Design the centre pole of a subwoofer motor, which carries the magnets' flux to the gap and lets air out from inside the voice coil. It stands on the floor of an 85 mm well in a steel plate and is pressed into a 50 mm bore there, 15 mm long, with a 1 mm chamfer at the floor and open at the back. From that floor, the top plate's 80 mm bore lies between 76 and 96 mm. A thin coil former of 75 mm bore slides round the pole without touching, its lower end anywhere from 4 to 84 mm above the floor. The winding on it is 83 mm long and starts 1 mm above that end. The cone's dish, in front of the pole, comes down to 181 mm at full back stroke. The coil runs near 190 °C and needs the moving air for cooling. Its changing field should meet similar steel at both ends of the stroke. Some 10,000 a year are wanted.

Flux calls for mild steel, and the former needs one true surface from the well's floor to beyond the gap. As a separate turned bar, the pole can be finished right down to its shoulder, which a tool could hardly do inside the well.

The diameter is 74.2 mm, 0.4 mm clear of the former all round. It holds to 101 mm, 5 mm past the top plate. A 70 mm head continues to 168 mm, as far as the winding reaches at full forward stroke, and leaves 13 mm to the dish. So the whole winding surrounds steel at both ends of the stroke. With a head ending at 121 mm, only 36 mm of its 83 mm would do so at full forward stroke, against all of it at full back stroke. The extra 47 mm of head weigh 1.4 kg.

A 24 mm bore opens at the back and ends blind inside the head. Air leaving through it must therefore pass down between head and former and enter six 10 mm cross holes; their 471 mm² matches the bore's 452 mm². Three 6 mm holes vent the well. The spigot is 50.06 mm for a press fit, with a lead-in chamfer, and ends 1 mm short of the plate's back.

CAD program (CadQuery, mm):

```python
"""Pole."""

import cadquery as cq

FOOT_Z = -138
FORMER_R = 37.5
PLATE_T = 20
MAGNETS = 3
MAGNET_T = 16
POLE_R, POLE_PROUD, HEAD_R, HEAD_H, SPIGOT_D, SPIGOT_L, PRESS = FORMER_R - 0.4, 5, 35, 67, 50, 14, 0.06  # the head fills the winding at full forward stroke
VENT_D, VENT_CAP, FLARE = 24, 57, 3  # the pole's bore is blind and ends at the cross holes, so that the pumped air sweeps the former
WELL_DEPTH = 28
PLATE_Z = FOOT_Z - PLATE_T
BACK_Z = PLATE_Z - MAGNETS * MAGNET_T
POLE_Z = BACK_Z - WELL_DEPTH
POLE_H = FOOT_Z + POLE_PROUD - POLE_Z
CROSS_HOLES = ((6, 10, POLE_H + 7), (3, 6, 5))  # through the pole's head and into the well: number, diameter and height
ROOT_R = 0.8

spigot, vent, top = (SPIGOT_D + PRESS) / 2, VENT_D / 2, POLE_H + HEAD_H
pole = (
    cq.Workplane("XZ")
    .moveTo(0, top - VENT_CAP + 0.3 * VENT_D)
    .lineTo(vent, top - VENT_CAP)
    .lineTo(vent, FLARE - SPIGOT_L)
    .lineTo(vent + FLARE, -SPIGOT_L)
    .lineTo(spigot - 0.5, -SPIGOT_L)
    .lineTo(spigot, 2 - SPIGOT_L)
    .lineTo(spigot, -ROOT_R)
    .tangentArcPoint((ROOT_R, ROOT_R), relative=True)
    .lineTo(POLE_R, 0)
    .lineTo(POLE_R, POLE_H)
    .lineTo(HEAD_R, POLE_H + POLE_R - HEAD_R)
    .lineTo(HEAD_R, top - 1)
    .lineTo(HEAD_R - 1, top)
    .lineTo(0, top)
    .close()
    .revolve(360, (0, 0, 0), (0, 1, 0))
)
for count, d, z in CROSS_HOLES:
    pole = pole.cut(
        cq.Workplane("XY", origin=(0, 0, z))
        .polarArray(VENT_D / 4, 0, 360, count)
        .cylinder(POLE_R, d / 2, direct=cq.Vector(1, 0, 0), centered=(True, True, False))
    )

result = pole
```
